An encoder is fixed by its shaft to the end of a motor's shaft. This part keeps the encoder's body from turning, yet lets it follow the shaft's small errors: 0.03 mm run-out, and up to 0.3 mm along the axis. No such movement may load the encoder's bearings with more than 5 N. Any twist is read as a position error; the encoder's drag is about 0.02 N m.

Datum: axis and the motor's rear joint face, z rearward.

- Casting: four posts with M3 threads at (±31, ±7), tops 7 mm across at z = 22.
- Encoder: front face at z = 16, two flats at y = ±22, each 14 mm wide and from z = 24.5 to 31.5, with M3 threads at x = ±3.5, z = 28. Beside the flats its body lies within radius 21.5 up to z = 33.
- A bearing cup ends at z = 11.2; a 10 mm shaft runs through the middle.

It runs hot, near 125 °C, for years. Make 8,000 a year.

Thin sheet is stiff in its plane and soft across it, and the shape uses that. Two legs at x = ±25 go to the posts and bend only along x. Two arms at y = ±22 go to the encoder and bend only along y. A turning force meets all four edge on.

A ring between radii 15 and 20 joins them at z = 13.5, between cup and encoder, and gives along the axis.

The plate is 301 spring steel, 0.25 mm thick, blanked from hard strip and then formed. Estimated stiffness is 700 N m/rad in twist, 55 and 25 N/mm across, and 5 N/mm along. So run-out loads the bearings with 55 × 0.03 = 1.7 N, an axial error with 5 × 0.3 = 1.5 N, and drag twists it by 0.02/700 = 0.00003 rad. These need a test.

Legs are 22 mm wide to span two posts, arms 14 to match the flats. Holes of 3.4 mm let it settle without strain before the screws are tightened.

The part in build123d (millimetres):

```python
"""Spring plate. z = 0 is the ring's front face, 13.5 behind the motor's rear joint face."""

import math
from functools import cache
from build123d import *

CORNER_BLEND = 1.5
M3_CLEAR = 3.4
POST_X = 31
POST_Y = 7
POST_TOP = 22
SPRING_T, SPRING_BEND, SPRING_Z = 0.25, 1.5, 13.5  # the ring's place is from the joint face
SPRING_RING, SPRING_LEG_W, SPRING_ARM_W = (15, 20), 22, 14
SPRING_ARM_Y, SPRING_ARM_L, SPRING_SCREW_X, SPRING_SCREW_Z = 22, 18, 3.5, 14.5  # the two arms on the encoder: inner face, length, and their screws
SPRING_LEG_X, SPRING_FOOT_X = 25, 35.5  # the two legs on the posts: inner face, and the end of the foot
POSTS = [(a * POST_X, b * POST_Y) for a in (1, -1) for b in (1, -1)]
ARM_SCREWS = [Rot(0, 0, turn) * Location((side * SPRING_SCREW_X, SPRING_ARM_Y, SPRING_SCREW_Z), (-90, 0, 0)) for turn in (0, 180) for side in (1, -1)]  # on the spring plate


def turned(points):
    """A section in the XZ plane from (radius, z) corners; a third number rounds that corner."""
    with BuildSketch() as section:
        with BuildLine():
            Polyline(*[p[:2] for p in points], close=True)
        make_face()
        for r, z, blend in (p for p in points if len(p) == 3):
            fillet(section.vertices().sort_by_distance((r, z, 0))[0], blend)
    return section.sketch.moved(Location(Plane.XZ))


def spring_flat(leg, arm):
    """The ring with its four strips, which reach so far along x and along y."""
    hole, outer = SPRING_RING
    with BuildSketch() as sheet:
        Circle(outer)
        Rectangle(2 * leg, SPRING_LEG_W)
        Rectangle(SPRING_ARM_W, 2 * arm)
        fillet([v for v in sheet.vertices() if abs(math.hypot(v.X, v.Y) - outer) < 0.01], CORNER_BLEND)
        Circle(hole, mode=Mode.SUBTRACT)
    return sheet.sketch


@cache
def make_spring_plate():
    """Stiff only against turning, 700 N m/rad: two legs to the posts give along x (55 N/mm), two arms to the encoder along y (25), and the ring along the axis (5)."""
    t, inner, outer = SPRING_T, SPRING_BEND, SPRING_BEND + SPRING_T
    x, y, foot, root = SPRING_LEG_X, SPRING_ARM_Y, POST_TOP - SPRING_Z, SPRING_RING[1]
    leg = turned([(root, 0), (x + t, 0, outer), (x + t, foot, inner), (SPRING_FOOT_X, foot), (SPRING_FOOT_X, foot + t), (x, foot + t, outer), (x, t, inner), (root, t)])
    arm = turned([(root, 0), (y + t, 0, outer), (y + t, SPRING_ARM_L), (y, SPRING_ARM_L), (y, t, inner), (root, t)])
    with BuildPart() as plate:
        extrude(spring_flat(x - inner, y - inner), amount=t)
        for turn in (0, 180):
            extrude(leg.rotate(Axis.Z, turn), amount=SPRING_LEG_W / 2, both=True)
            extrude(arm.rotate(Axis.Z, turn + 90), amount=SPRING_ARM_W / 2, both=True)
        with Locations(*ARM_SCREWS, *[Pos(*at, foot) for at in POSTS]):
            Cylinder(M3_CLEAR / 2, 4 * t, mode=Mode.SUBTRACT)
    return plate.part


result = make_spring_plate()
```
